This is the body-side half of a toy robot's hollow right upper arm, 200,000 a year. Measure from the shoulder's lift axis, which runs front to back in the seam between the halves.

- With the arm hanging, the edge of the shoulder cap's slot passes 5.6 mm from that axis, on the body side. It must stop the arm at 2 deg from straight down, with up to 1 N m pressing it inward.
- The slot is 12.6 mm wide, front to back, and the top of the arm turns in it.
- Bearings of 5.3 mm at front and back, reaching 10.9 mm from the middle, are shared with the outer half.
- Between slot and bearing, a 5 x 1.5 mm O-ring sits on the arm's trunnion at each end and holds the arm where it is set. Its room reaches 8.4 mm from the middle.
- Elbow axis: 31 mm below, square to the seam. On this side the forearm's knuckle is 4.6 mm thick with a 7.5 mm bore.
- The outer half's elbow pivot ends in a spigot, 4.5 mm in diameter and 1 mm long, with a pilot for a 2.3 mm tapping screw.
- The screw has to be driven from this side, after the forearm is in place.

The cap leaves little room on the body side, so the arm has a slim neck here, 5.5 mm deep from the seam. Its flat face meets the slot's edge at 2 deg and is the stop. So slim a neck is not stiff by itself. Ribs therefore run from just under the lift axis down into the arm, and the walls are 2 mm. Strength at 1 N m still has to be tested.

A screw through the elbow closes the arm and holds the forearm in one go. It passes through a 7 mm boss, which is also this side's pivot. The boss has a recess for the spigot, a 2.6 mm hole, and a 4.8 mm well that seats the head 3 mm from the seam. That leaves 1.1 mm of wall round the well.

Half trunnions complete the lift bearings, and a lip along the middle of the seam locates the outer half. The part is injection moulded in ABS, pulled straight off the seam.

CAD program (build123d, mm):

```python
"""Right upper arm inner."""

import math
from functools import cache, partial
from build123d import *

WALL, ARM_WALL = 1.6, 2
DRAFT, PIN_DRAFT = 1.5, 0.7
SEAM = 0.1  # each half stands this far off the middle of its seam
PLAY = 0.3  # on the diameter of a moulded journal
LIP_H, LIP_PLAY = 0.8, 0.1  # the stepped lip of a seam, which parts the wall in two
PILOT_D, CLEAR_D, HEAD_BORE = 1.8, 2.6, 4.8
POST_D, SEAT_D, PILOT_L = 4.6, 7, 8
SPIGOT_L, SEAT_FLOOR = 1, 2
UPPER_ARM_L = 31


def tan(degrees):
    return math.tan(math.radians(degrees))


def oblong(x0, x1, y0, y1, r=0):
    return [(x0, y0, r), (x1, y0, r), (x1, y1, r), (x0, y1, r)]


def rim(points, radii):
    """A closed wire through the points, each corner rounded."""
    ends = []
    for i, (p, r) in enumerate(zip(points, radii)):
        a, b = points[i - 1] - p, points[(i + 1) % len(points)] - p
        if not r:
            ends.append((p, None, p))
            continue
        half = math.radians(a.get_angle(b)) / 2
        room = [v.length * (0.48 if radii[j % len(points)] else 0.95) for v, j in ((a, i - 1), (b, i + 1))]
        run = min(r / math.tan(half), *room)
        bulge = run * math.tan(half) * (1 / math.sin(half) - 1)
        a, b = a.normalized(), b.normalized()
        ends.append((p + a * run, p + (a + b).normalized() * bulge, p + b * run))
    edges = []
    for i, (start, middle, end) in enumerate(ends):
        if middle is not None:
            edges.append(Edge.make_three_point_arc(start, middle, end))
        edges.append(Edge.make_line(end, ends[(i + 1) % len(ends)][0]))
    return Wire(edges)


def level(outline, z, inset=0.0, run=0.0, slope=0.0, tilt=(0, 0), foot=0.0):
    """The outline at height z, drawn in by inset, by each side's share of run, and by the draft's slope above foot."""
    cs = [(*c, *(0, 1)[len(c) - 2:]) for c in outline]
    hand = math.copysign(1, sum(a[0] * b[1] - b[0] * a[1] for a, b in zip(cs, cs[1:] + cs[:1])))
    sides = []
    for a, b in zip(cs, cs[1:] + cs[:1]):
        length = math.dist(a[:2], b[:2])
        nx, ny, depth = hand * (a[1] - b[1]) / length, hand * (b[0] - a[0]) / length, inset + a[3] * run + slope * (z - foot)
        sides.append((nx - slope * tilt[0], ny - slope * tilt[1], nx * a[0] + ny * a[1] + depth, depth))
    points, radii = [], []
    for c, (a, b, e, d0), (p, q, f, d1) in zip(cs, sides[-1:] + sides, sides):
        det = a * q - b * p
        x, y = (e * q - b * f) / det, (a * f - e * p) / det
        points.append(Vector(x, y, z + tilt[0] * x + tilt[1] * y))
        radii.append(c[2] and max(c[2] - math.copysign(1, det * hand) * min(d0, d1), 0.4))
    return rim(points, radii)


def pad(outline, top, edge=None, wall=0.0, full=0, base=SEAM, draft=DRAFT, tilt=(0, 0)):
    """The outline raised from base to top with draft. edge (rise, run) bevels the top edge, or rounds it if full is 2 (an ellipse) or more.
    With a wall, it is the room inside, open at the base. tilt slopes the top."""
    at = dict(inset=wall, slope=tan(draft), foot=base)
    wires, top = [level(outline, base - (wall > 0), **at)], top - wall
    if not edge:
        return Solid.make_loft(wires + [level(outline, top, tilt=tilt, **at)], ruled=True)
    rise, run = (max(e - wall * (1 if full else 0.6), 0.3) for e in edge)
    if not full:
        return Solid.make_loft(wires + [level(outline, top - rise, tilt=tilt, **at), level(outline, top, run=run, tilt=tilt, **at)], ruled=True)
    arc = []
    for k in range(7):
        c, s = math.cos(k * math.pi / 12.6), math.sin(k * math.pi / 12.6)
        size = (c ** full + s ** full) ** (-1 / full)
        arc.append(level(outline, top - rise * (1 - (s * size if k < 6 else 1)), run=run * (1 - c * size), tilt=tilt, **at))
    faces = [*Solid.make_loft(wires + arc[:1], ruled=True).faces()[:-2], *Solid.make_loft(arc).faces()[:-2], Face(wires[0]), Face(arc[-1])]
    return Solid(Shell(faces))


def prism(outline, z0, z1, draft=0.0, inset=0.0):
    """The outline, true at z0, run up or down to z1; with draft it narrows on the way."""
    if not draft:
        return Solid.extrude(Face(level(outline, z0, inset)), (0, 0, z1 - z0))
    return Solid.make_loft([level(outline, z0, inset), level(outline, z1, inset + tan(draft) * abs(z1 - z0))], ruled=True)


def turned(profile, at=(0, 0), on=Plane.XY):
    """The profile (radius, height, corner radius) turned about the plane's normal through at."""
    face = Face(rim([Vector(c[0], 0, c[1]) for c in profile], [c[2] if len(c) > 2 else 0 for c in profile]))
    return Solid.revolve(face, 360, Axis.Z).moved(on.location * Pos(*at) * Rot(0, 0, 37))


def peg(d, z0, z1, at=(0, 0), draft=PIN_DRAFT, bore=0.0, on=Plane.XY):
    """A round peg, d across at z0 and narrower by its draft at z1; a tube if it has a bore, which leans the other way."""
    lean = tan(draft) * abs(z1 - z0)
    return turned([(bore / 2, z0), (d / 2, z0), (d / 2 - lean, z1), (bore and bore / 2 + lean, z1)], at, on)


def united(*solids):
    return solids[0].fuse(*solids[1:])


def post(at, z=-2.0, d=POST_D):
    """A post that stands in a shell's room, from z up to the wall."""
    return peg(d, z, 40, at, -PIN_DRAFT)


def rib(x0, x1, y0, y1, z=-2.0):
    return prism(oblong(x0, x1, y0, y1), z, 40, -PIN_DRAFT)


def spigot(at, reach=SPIGOT_L):
    """The end of a post, which locates in the seat of the other half."""
    r = POST_D / 2 - 0.05
    return turned([(0, 0.6), (r, 0.6), (r - tan(PIN_DRAFT) * (reach + 0.3), 0.3 - reach), (r - 0.35, -reach), (0, -reach)], at)


def pilot(at, z=-SPIGOT_L, depth=PILOT_L, way=1):
    r = PILOT_D / 2
    return turned([(0, z - way), (r + 0.25, z - way), (r + 0.25, z), (r + 0.03, z + way * 0.4), (r + 0.03 - tan(PIN_DRAFT) * depth, z + way * depth), (0, z + way * depth)], at)


def seat_bore(at, reach=SPIGOT_L):
    """Recess for the spigot, clearance hole and the well for the screw's head."""
    floor, r = reach + SEAT_FLOOR, POST_D / 2 + 0.05
    return turned([(0, -3), (r + tan(PIN_DRAFT) * (reach + 3), -3), (r, reach), (CLEAR_D / 2, reach), (CLEAR_D / 2, floor), (HEAD_BORE / 2, floor), (HEAD_BORE / 2 + 0.5, 45), (0, 45)], at)


def seam_band(skin, outer, inner, z0, z1):
    """What lies between two depths under a shell's outline at the seam, from z0 to z1. skin gives the shell's body for a wall."""
    sheet = Face(level(oblong(-100, 100, -100, 300), 0.3))
    outside, inside = (skin(wall).intersect(sheet).faces().sort_by(SortBy.AREA)[-1].outer_wire() for wall in (outer, inner))
    return Solid.extrude(Face(outside, [inside]), (0, 0, z1 - z0)).moved(Pos(0, 0, z0 - 0.3))


def lip(skin, within=None, wall=WALL):
    """The inner half of a rim, which stands past the seam and locates the other shell."""
    band = seam_band(skin, (wall + LIP_PLAY) / 2, wall - 0.03, -LIP_H, 0.3)
    return band & prism(within, -5, 5) if within else band


def rebate(skin, within=None, wall=WALL):
    """The step in the other shell's rim that takes the lip."""
    band = seam_band(skin, (wall - LIP_PLAY) / 2, wall + 0.2, -0.5, LIP_H + 0.15)
    return band & prism(within, -5, 5, inset=-PLAY) if within else band


ALONG_X = Plane(origin=(0, 0, 0), x_dir=(0, 1, 0), z_dir=(1, 0, 0))
DISC_R, DISC_W, NECK_W = 10.4, 6, 5.5
TRUNNION_D, TRUNNION_END = 5, 10.5
ELBOW = (0, -UPPER_ARM_L)
BICEPS = ((-11, -15.5, 2), (-11, -22, 1.5), (-7, -24.6, 1, 0.5), (4, -26, 0, 0.5), (6.5, -36.5, 0.6, 0.5), (12, -34.5, 2), (12, -18.5, 4), (6.5, -15, 2))
BICEPS_W, ELBOW_R, ELBOW_W, ELBOW_GAP = 10.8, 6.4, 11.3, 4.8


@cache
def upper_arm_skin(side, wall=0.0):
    r, w = (DISC_R if side == "outer" else NECK_W + 0.2) - wall, DISC_W - wall
    head = turned([(0, -w), (r, 0.25 - w, 0.6), (r, w - 0.25, 0.6), (0, w)], on=ALONG_X) & prism(oblong(-20, 20, -20, NECK_W + 0.3 - wall), SEAM - bool(wall), 20, DRAFT)
    bodies = [head, pad(oblong(0.35 - DISC_W, DISC_W - 0.35, -21, 0.5 + wall), NECK_W, (2.6, 2.6), wall, 2), pad(BICEPS, BICEPS_W, (2, 2), wall, 2)]
    if wall < 0.5 or side == "outer":
        bodies.append(pad(oblong(-ELBOW_R, ELBOW_R, -UPPER_ARM_L - ELBOW_R, -18, ELBOW_R - 0.3), ELBOW_W, (1, 1), wall, 2))
    if wall < 0.5:
        bodies += [turned([(0, way * 5), (TRUNNION_D / 2 - wall, way * 5), (TRUNNION_D / 2 - wall, way * (TRUNNION_END - 0.4 - wall)), (TRUNNION_D / 2 - 0.4 - wall, way * (TRUNNION_END - wall)), (0, way * (TRUNNION_END + 0.1 - wall))], on=ALONG_X)
                   & prism(oblong(-20, 20, -5, 5), SEAM, 5) for way in (1, -1)]
    return united(*bodies)


def elbow_gap(grow=0.0):
    r = ELBOW_R + 0.3
    return prism([(-20, -55), (r, -55), (r, r - UPPER_ARM_L, r - 0.2), (-20, r - UPPER_ARM_L)], -2, ELBOW_GAP + grow, 1, -grow - 0.1)


def elbow_dish(grow=0.0):
    return turned([(0, ELBOW_W - 0.2 - grow), (2.9, ELBOW_W - 0.6 - grow), (3.7 + grow, ELBOW_W - 0.6 - grow), (4.4 + grow, ELBOW_W + 0.4), (0, ELBOW_W + 0.4)], ELBOW)


@cache
def upper_arm_helper(side):
    top = -8.5 if side == "outer" else -1  # the outer half's disc is stiff by itself
    stiffeners = [rib(-7, 7, -16.5, top, 2.5), rib(-0.9, 0.9, -19.7, -1), *(rib(way * 3.6, way * 5.6, -19.7, top) for way in (1, -1))]  # carry the neck on into the arm
    cheek = [post(ELBOW, d=TRUNNION_D), rib(-7, 7, -40, 4 - UPPER_ARM_L, 7.6)]
    with BuildPart() as shell:
        add(upper_arm_skin(side))
        add(upper_arm_skin(side, ARM_WALL).cut(*stiffeners, rib(3.5, 20, -50, 3.5 - UPPER_ARM_L), *(cheek if side == "outer" else [])), mode=Mode.SUBTRACT)
        if side == "outer":
            add(rebate(partial(upper_arm_skin, "inner"), oblong(-20, 20, -25, -9), ARM_WALL), mode=Mode.SUBTRACT)
        else:
            add(lip(partial(upper_arm_skin, "inner"), oblong(-20, 20, -25, -9), ARM_WALL))
        add([elbow_gap(), elbow_dish()], mode=Mode.SUBTRACT)
        add([prism(oblong(3.1 if side == "outer" else 4.6, 10, -2 - UPPER_ARM_L, -20, 1), -1, 8.4, DRAFT),  # cores out the elbow's guard
             prism(oblong(-7.4, 7.6, -1.5 - UPPER_ARM_L, -21), -1, ELBOW_GAP - 0.2, DRAFT)], mode=Mode.SUBTRACT)
        if side == "outer":
            add([peg(TRUNNION_D, SEAM, 6, ELBOW, -PIN_DRAFT), spigot(ELBOW)])
            add(pilot(ELBOW), mode=Mode.SUBTRACT)
        else:
            add(peg(SEAT_D, SEAM, 6, ELBOW, -PIN_DRAFT))
            add([seat_bore(ELBOW), prism(oblong(-3.8, 6, 4.1 - UPPER_ARM_L, -21, 0.8), -1, 8, DRAFT)], mode=Mode.SUBTRACT)
    return shell.part


result = upper_arm_helper('inner')
```
